- Holds valve, screw and guide of a syringe pump in line; up to 57 N acts between valve and screw.
- Datum: x 0 on the syringe, y 0 front face, z 0 lower end (mm).
- Vertical axes: syringe y -10, screw y 20, 8 mm rod y 39.
- Screw's lower bearing, 16 x 5, with a 2.4 spring washer under it and a retainer below both: M3 at x ±12.5, y 20.
- Carriage 24 wide: tower sweeps z 8.5 to 70.5; its 8 x 7 arm passes forward, centre z 24 to 54.
- Valve: 15.96 spigot at z 117; M2.5 at x ±10.5.
- Valve drive, at y 27: M3 at x ±19.5, z 104 and 133.5; 3 mm dowels at (-19.5, 109.5), (19.5, 128). Its 31 mm disc is read from the right at y 14, by a 13.2 x 6.1 switch on a board with M3 at y 14, z 104 and 130.
- Bearing plate at z 71: M3 at x ±19.5, y 35 and 43.5. Its tongue, 32.94 wide from y 5.5 to 30.5, centres it in the frame.
- Case wall at x -26.5, five M3 screws.
- Room: z 145; only 137.5 within 5 of the front, and 144 under an M3 lid screw at x -12.2, y 16.5.
- 60 yearly.

Valve, screw and rod must keep their places under 57 N, so they share one aluminium block, milled and black anodised. The valve's seat and the dowel holes of its drive are cut in the same clamping.

A 33 mm wide bay behind a 5.5 mm face takes the carriage and leaves 1 mm round the disc. The left cheek is 10 mm thick, for blind M3 holes drilled 7 mm deep. The right one is 6 mm, which leaves 1.5 mm each side of the M3 threads in its top.

The floor is 8 mm thick: bearing and washer need 7.4. Its top, and the bearing plate on the shoulder at 71, stop the tower 0.5 mm past each end of its travel. The face's 10 x 40 mm slot then still clears the arm, by about 0.6 mm at its rounded corners.

Above the shoulder only the face and two rails remain, the rails for the valve's drive. They step back 6.5 mm at the top to pass behind the lid's flange. An opening in the right cheek lets the screw be greased.

The model, in CadQuery:

```python
"""Pump frame. The black face, with a bay for the carriage behind it and two rails for the valve's drive."""

from math import radians, tan
import cadquery as cq

UP, DOWN, LEFT, RIGHT, FORE, AFT = (0, 0, 1), (0, 0, -1), (-1, 0, 0), (1, 0, 0), (0, -1, 0), (0, 1, 0)
BREAK, LEAD_IN = 0.3, 0.5
PITCH = {2: 0.4, 2.5: 0.45, 3: 0.5, 4: 0.7, 5: 0.8}
DEEP_TAP = (7.5, 9)
SHORT_TAP = (5.7, 7)
LOCATOR_TIGHT = 2.98
PLATE_T = 1.5
SHEET_T = 1.2
PUMP = cq.Vector(27.7, PLATE_T, 31)
FRAME_LEFT, FRAME_RIGHT, FRAME_H = SHEET_T - PUMP.x, 22.5, 137
FRAME_D, FACE_T, RAIL_D, LEDGE, SHOULDER, BAY_W, BAY_R = 47, 5.5, 27, 8, 71, 33, 8.5
RAIL_H, RAIL_STEP = 144.5, 6.5  # the rails rise behind the lid's leg
VALVE_Z = 117
SCREW_Y = 20
ROD_Y = 39
WALL_X = 19.5
SLOT_W, SLOT_ENDS, SLOT_R = 10, (19, 59), 2
SIGHT_AT, SIGHT_SIZE, SIGHT_R = (23, 44), (24, 34), 6  # opening for greasing the screw
FRAME_FIXINGS = [(10, 29), (38, 29), (38, 58), (12, 131), (12, 141)]
ROD_D = 8
BEARING_D = 16
DECK_SPOTS = [(x, y) for x in (-WALL_X, WALL_X) for y in (35, 43.5)]
RETAINER_SPOTS = [(-12.5, 0), (12.5, 0)]
VALVE_SCREW_X = 10.5
VALVE_SPIGOT_D = 16
MOUNT_SPOTS = [(x, z) for x in (-WALL_X, WALL_X) for z in (-13, 16.5)]
MOUNT_DOWELS, MOUNT_DOWEL_HOLE = [(-WALL_X, -7.5), (WALL_X, 11)], (6.5, 7.5)  # depth of the reamer and of the drill
SENSOR_BOARD_HOLES = [(0, -13), (0, 13)]
SENSOR_WINDOW, SENSOR_R, VALVE_SENSOR_Y = (16, 16), 2, 14


def hole(start, way, d, depth, point=False):
    """A hole from start along way, with a flat floor or a 118 degree drill's point."""
    tool = cq.Workplane(cq.Plane(start, normal=way)).circle(d / 2).extrude(depth)
    if point:
        end = cq.Vector(start) + cq.Vector(way) * depth
        tool = tool.union(cq.Solid.makeCone(d / 2, 0, d / 2 / tan(radians(59)), end, cq.Vector(way)))
    return tool


def tapped(start, way, depths=DEEP_TAP):
    drill = hole(start, way, 3 - PITCH[3], depths[1], point=True)
    return drill.union(hole(start, way, 3, depths[0]))


def lead_in(start, way, d, size=LEAD_IN):
    return cq.Workplane(
        obj=cq.Solid.makeCone(d / 2 + size, d / 2 - size, 2 * size, cq.Vector(start), cq.Vector(way))
    )


def reamed(start, way, d, depths):
    drill = hole(start, way, round(d - 0.2, 1), depths[1], point=True)
    return drill.union(hole(start, way, d, depths[0])).union(lead_in(start, way, d, BREAK))


frame = (
    cq.Workplane("YZ", origin=(FRAME_LEFT, 0, 0))
    .polyline([(0, 0), (FRAME_D, 0), (FRAME_D, SHOULDER), (RAIL_D, SHOULDER), (RAIL_D, RAIL_H), (RAIL_STEP, RAIL_H), (RAIL_STEP, FRAME_H), (0, FRAME_H)])
    .close()
    .extrude(FRAME_RIGHT - FRAME_LEFT)
)
bay = (
    cq.Workplane("XZ", origin=(0, FACE_T, LEDGE + FRAME_H))
    .rect(BAY_W, 2 * FRAME_H)
    .extrude(-FRAME_D)
    .edges("|Y")
    .fillet(BAY_R)
)
slot = (
    cq.Workplane("XZ", origin=(0, 0, sum(SLOT_ENDS) / 2))
    .rect(SLOT_W, SLOT_ENDS[1] - SLOT_ENDS[0])
    .extrude(-FACE_T)
    .edges("|Y")
    .fillet(SLOT_R)
)
sensor_window = (
    cq.Workplane("YZ", origin=(BAY_W / 2, VALVE_SENSOR_Y, VALVE_Z))
    .rect(*SENSOR_WINDOW)
    .extrude(FRAME_RIGHT)
    .edges("|X")
    .fillet(SENSOR_R)
)
sight = (
    cq.Workplane("YZ", origin=(BAY_W / 2, *SIGHT_AT))
    .rect(*SIGHT_SIZE)
    .extrude(FRAME_RIGHT)
    .edges("|X")
    .fillet(SIGHT_R)
)
frame = frame.cut(bay).cut(slot).cut(sensor_window).cut(sight)

# the valve's seat, and the dowels of its drive
frame = frame.cut(hole((0, 0, VALVE_Z), AFT, VALVE_SPIGOT_D, FACE_T))
frame = frame.cut(lead_in((0, 0, VALVE_Z), AFT, VALVE_SPIGOT_D))
for x, z in MOUNT_DOWELS:
    frame = frame.cut(reamed((x, RAIL_D, VALVE_Z + z), FORE, LOCATOR_TIGHT, MOUNT_DOWEL_HOLE))
for x in (-VALVE_SCREW_X, VALVE_SCREW_X):
    frame = frame.cut(hole((x, 0, VALVE_Z), AFT, 2.5, FACE_T))

# the floating bearing, the guide rod and its set screw
for y, d in ((SCREW_Y, BEARING_D), (ROD_Y, ROD_D)):
    frame = frame.cut(hole((0, y, 0), UP, d, LEDGE))
    frame = frame.cut(lead_in((0, y, 0), UP, d))
frame = frame.cut(hole((0, FRAME_D, LEDGE / 2), FORE, 3, FRAME_D - ROD_Y))
for y, z in FRAME_FIXINGS:
    frame = frame.cut(tapped((FRAME_LEFT, y, z), RIGHT, SHORT_TAP))
for x, _ in RETAINER_SPOTS:
    frame = frame.cut(tapped((x, SCREW_Y, 0), UP, SHORT_TAP))
for x, y in DECK_SPOTS:
    frame = frame.cut(tapped((x, y, SHOULDER), DOWN))
for x, z in MOUNT_SPOTS:
    frame = frame.cut(tapped((x, RAIL_D, VALVE_Z + z), FORE))
for _, z in SENSOR_BOARD_HOLES:
    frame = frame.cut(hole((FRAME_RIGHT, VALVE_SENSOR_Y, VALVE_Z + z), LEFT, 3, FRAME_RIGHT - BAY_W / 2))

result = frame
```
